In a pneumatic gripper a rod passes through the wall between the cylinder and a greased chamber above it. The rod needs a guide, a seal and a stop for the piston.

- Wall: 5 mm thick, with a 23.00 mm hole that has a 0.3 mm chamfer at its lower edge. Its underside is the datum; the part enters from there and must not stand above the wall's top.
- Rod: hardened, ground to 17.95 mm, stroke 9.6 mm. Seal: an 18 × 2 mm O-ring.
- Side load on the rod: up to 2.7 kN, at the level of the wall.
- Piston: it must stop when the floor of its 27 mm well is 7.9 mm below the datum, with up to 2.5 kN.
- Air up to 8 bar below, grease above.
- Quantity: 500 a year.

A hardened rod under side load wants a softer partner that survives thin grease, so I choose phosphor bronze. Seat, bore and seal groove are turned in one chucking, which keeps them in line.

The seat is 23.04 mm, a press fit of 0.04 mm, and the top ends 0.3 mm below the wall's. A 26 mm flange reaches 7.9 mm down and is the piston's stop. Air and piston both push the flange against the wall, so neither can drive the bush out. At 2.5 kN the flange's shoulder carries about 27 MPa.

The O-ring lies near the lower end, in a groove of 21.4 mm that squeezes it by 14%. All the length above it is guide, on the greased side. That is about 8.3 mm, so the side load makes 2,700/(18 × 8.3) = 18 MPa. Below the seal the bore opens to 18.2 mm, clear of the rod.

The part in CadQuery (millimetres):

```python
"""Rod bush. z from the face that stops the piston"""

import cadquery as cq

LEAD = 0.3
RECESS_DEPTH = 5
ROD_D = 18
STROKE = 9.6
PISTON_Z = RECESS_DEPTH
PISTON_HUB_H, PISTON_RIM_H, PISTON_WELL_DEPTH = 6.5, 9.5, 7
PISTON_H = PISTON_HUB_H + PISTON_RIM_H
HEAD_ROOM = 0.9  # over the open piston
ROOF_Z = PISTON_Z + PISTON_H + STROKE + HEAD_ROOM
WALL_T = 5
CHAMBER_Z = ROOF_Z + WALL_T
BUSH_SEAT_D, BUSH_GRIP = 23, 0.04
BUSH_FLANGE_D = 26
BUSH_Z = PISTON_Z + PISTON_H - PISTON_WELL_DEPTH + STROKE
BUSH_FLANGE_H = ROOF_Z - BUSH_Z
BUSH_L = CHAMBER_Z - LEAD - BUSH_Z
BUSH_LEAD_L, BUSH_LEAD = 0.6, 0.2
BUSH_LIP_D, BUSH_LIP_H = ROD_D + 0.2, 1.2  # clear of the rod
ROD_GROOVE_D, ROD_GROOVE_W = 21.4, 2.7

seat_r = (BUSH_SEAT_D + BUSH_GRIP) / 2

# (radius, z) corners: up the outside, then down the bore
outline = [
    (BUSH_FLANGE_D / 2 - LEAD, 0),
    (BUSH_FLANGE_D / 2, LEAD),
    (BUSH_FLANGE_D / 2, BUSH_FLANGE_H),
    (seat_r, BUSH_FLANGE_H),
    (seat_r, BUSH_L - BUSH_LEAD_L),
    (seat_r - BUSH_LEAD, BUSH_L),
    (ROD_D / 2 + LEAD, BUSH_L),
    (ROD_D / 2, BUSH_L - LEAD),
    (ROD_D / 2, BUSH_LIP_H + ROD_GROOVE_W),
    (ROD_GROOVE_D / 2, BUSH_LIP_H + ROD_GROOVE_W),
    (ROD_GROOVE_D / 2, BUSH_LIP_H),
    (BUSH_LIP_D / 2, BUSH_LIP_H),
    (BUSH_LIP_D / 2, LEAD),
    (BUSH_LIP_D / 2 + LEAD, 0),
]

bush = cq.Workplane("XZ").polyline(outline).close().revolve(360, (0, 0), (0, 1))

result = bush
```
